This plate closes the front of a robot's rear body and carries its low-voltage electronics on the inside, 50 a year. Seen from inside, with the centre line and the top of the floor plate as datum, the end of the body is 370 mm wide over its side walls and 122 mm high, and the walls' edges have M5 threads at ±180.3 mm, 32.4 and 97.4 mm up; a circuit board centred at −108, 61 mm has M3 holes 110 × 100 mm apart, a 0.5 kg converter at 105, 64 mm has them 112 × 64 mm apart, and a fuse block 72 mm tall at 0, 48 mm has two, 64 mm apart vertically. The board's soldered pins need air behind them, a bundle of leads must leave forward near the centre line through an M25 gland with a 30 mm nut, and weight saved here is welcome.

The plate is flat and lightly loaded, so it is laser-cut 5052 sheet, 2.28 mm thick. That weighs about 0.3 kg, a third of the same plate in steel. The sheet is also soft enough for self-clinching standoffs.

Ten holes of 4.2 mm take those standoffs, M3 and 8 mm high. They give the board's pins their air, and each unit can be screwed on from inside with one hand.

The gland's 25.4 mm hole sits on the centre line, 102 mm up. There its nut fits between the fuse block's foot and the top edge, with 7 mm of metal left over the hole.

The plate is 369.5 mm wide, a little under the body's width, so its edges don't stand out past the walls. Four 5.5 mm holes match the walls' threads with room for tolerance. The corners are rounded by 1 mm.

CAD program (CadQuery, mm):

```python
"""Body front, seen from inside. x runs from the centre line, y is the height over the ground: the top of the floor plate lies at y = 217.64."""

import cadquery as cq


def corners(a, b, x=0, y=0):
    return [(x + i * a, y + j * b) for i in (-1, 1) for j in (-1, 1)]


CLEAR = {2.5: 2.9, 3: 3.4, 4: 4.5, 5: 5.5, 6: 6.6, 6.35: 6.8, 8: 9}
STANDOFF_D = 4.2
THIN_PLATE = 2.28
FLOOR_T = 3.04
THICK_PLATE = 9.53
FRAME_H = 101.6
FRAME_BOTTOM = 113
FRAME_TOP = FRAME_BOTTOM + FRAME_H
UPRIGHT_Y, UPRIGHT_T = 166, 19.05
DECK_HALF = UPRIGHT_Y + UPRIGHT_T
GLAND_HOLE = 25.4
BODY_BOTTOM = FRAME_TOP + FLOOR_T
BODY_TOP = 340
BODY_MID = DECK_HALF - THICK_PLATE / 2
BODY_BOLT_Z = (250, 315)
BODY_END_BOLTS = [(s * BODY_MID, z) for s in (-1, 1) for z in BODY_BOLT_Z]
INTERFACE_AT = (-108, 279)
INTERFACE_BOLTS = corners(55, 50)
CONVERTER_AT, CONVERTER_BOLTS, FUSE_BLOCK_AT, FUSE_BLOCK_BOLTS, BODY_GLAND_AT = (105, 282), corners(56, 32), (0, 266), [(0, -32), (0, 32)], (0, 320)
BODY_STANDOFFS = [(x + a, y + b) for (x, y), bolts in ((INTERFACE_AT, INTERFACE_BOLTS), (CONVERTER_AT, CONVERTER_BOLTS), (FUSE_BLOCK_AT, FUSE_BLOCK_BOLTS)) for a, b in bolts]


def end_plate():
    return (
        cq.Workplane("XY")
        .moveTo(0, (BODY_TOP + BODY_BOTTOM) / 2)
        .rect(2 * DECK_HALF - 0.6, BODY_TOP - BODY_BOTTOM)
        .extrude(THIN_PLATE)
        .edges("|Z")
        .fillet(1)
        .pushPoints(BODY_END_BOLTS)
        .circle(CLEAR[5] / 2)
        .cutBlind(THIN_PLATE)
    )


result = (
    end_plate()
    .pushPoints(BODY_STANDOFFS)
    .circle(STANDOFF_D / 2)
    .cutBlind(THIN_PLATE)
    .pushPoints([BODY_GLAND_AT])
    .circle(GLAND_HOLE / 2)
    .cutBlind(THIN_PLATE)
)
```
